Job: clamp the turning end of a vacuum bellows coupling to a CF100 port, at whatever angle the port's holes stand. Take the front face as datum.

Neighbours:
- The port: 152 mm outside, 16 M8 bolts on 130.3 mm, each pulling 12.5 kN.
- The seal-carrying inner ring: 120.5 mm outside, its back 14.3 mm behind the datum and flat out to 118.5 mm. This part pushes on that back.
- The copper gasket: 120.45 mm across, reaching 1.0 mm behind the datum. This part centres it; the standard asks for a 120.6 to 120.8 mm recess. Helium must reach it from outside when the faces are closed.
- The bellows: 109 mm outside, with folds starting right behind the inner ring. This part must slide back over them without scratching, to bare the seal.

It sees only air, and bakes at 250 °C. The fixed flange's back is 90 mm behind the datum. Plan for 300 a year.

One counterbore does two jobs: at 120.7 mm its wall centres the gasket, and its floor, 14.3 mm down, bears on the inner ring. The bore behind it is 110.5 mm, which clears the folds by 0.75 mm all round, and both its edges are rounded to 0.6 mm so that they glide on the crests.

A thickness of 22 mm leaves a 7.7 mm shoulder. Sixteen bolts pull 200 kN, which shears it at 68 MPa and presses on the inner ring at 163 MPa.

Plain 304 is enough, as the ring is neither welded nor in vacuum. It is turned from both sides, then drilled and grooved on the mill. The 8.4 mm holes are evenly spaced, so the ring never turns more than 11.25° to meet the port's holes.

Two leak grooves, 2 mm wide and midway between holes, run from rim to recess. At 1.5 mm deep they reach below the gasket's edge.

The model, in build123d:

```python
"""Bolt ring."""

from build123d import *

FLANGE_D = 152
BOLT_CIRCLE = 130.3
BOLT_HOLE_D = 8.4
BOLTS = 16
FIRST_BOLT = 180 / BOLTS  # each leak groove lies midway between two holes
RECESS_D = 120.7  # middle of the standard's 120.6 +0.2/0
LEAK_W = 2
RIM_CHAMFER = 0.6
EDGE_BREAK = 0.2
RING_T = 22
RING_BORE = 110.5  # passes over the convolutions
THROAT_R = 0.6  # both edges of that bore, so that it glides on the crests
RING_LEAK_DEPTH = 1.5
SEAT_DEPTH = 14.3  # ISO 3669


def rims(builder, diameter):
    """The round edges of one diameter, from back to front."""
    circles = builder.edges().filter_by(GeomType.CIRCLE)
    return circles.filter_by(lambda edge: abs(2 * edge.radius - diameter) < 0.01).sort_by(Axis.Z)


def bolt_disc(thickness):
    """A chamfered disc with the bolt holes, its face at z = 0."""
    with BuildPart() as disc:
        with BuildSketch():
            Circle(FLANGE_D / 2)
        extrude(amount=-thickness)
        chamfer(rims(disc, FLANGE_D), RIM_CHAMFER)
        with PolarLocations(BOLT_CIRCLE / 2, BOLTS, FIRST_BOLT):
            Hole(BOLT_HOLE_D / 2)
        chamfer(rims(disc, BOLT_HOLE_D), EDGE_BREAK)
    return disc.part


def leak_grooves():
    """Two opposite slots that lead test gas from the rim to the gasket."""
    with BuildSketch() as slots:
        with PolarLocations((FLANGE_D + RECESS_D) / 4, 2, 90):
            SlotCenterToCenter((FLANGE_D - RECESS_D) / 2, LEAK_W)
    return slots.sketch


# The counterbore's floor bears on the inner ring and its wall centres the gasket
with BuildPart() as ring:
    add(bolt_disc(RING_T))
    CounterBoreHole(RING_BORE / 2, RECESS_D / 2, SEAT_DEPTH)
    fillet(rims(ring, RING_BORE), THROAT_R)
    chamfer(rims(ring, RECESS_D)[-1], EDGE_BREAK)
    extrude(leak_grooves(), amount=-RING_LEAK_DEPTH, mode=Mode.SUBTRACT)

result = ring.part
```
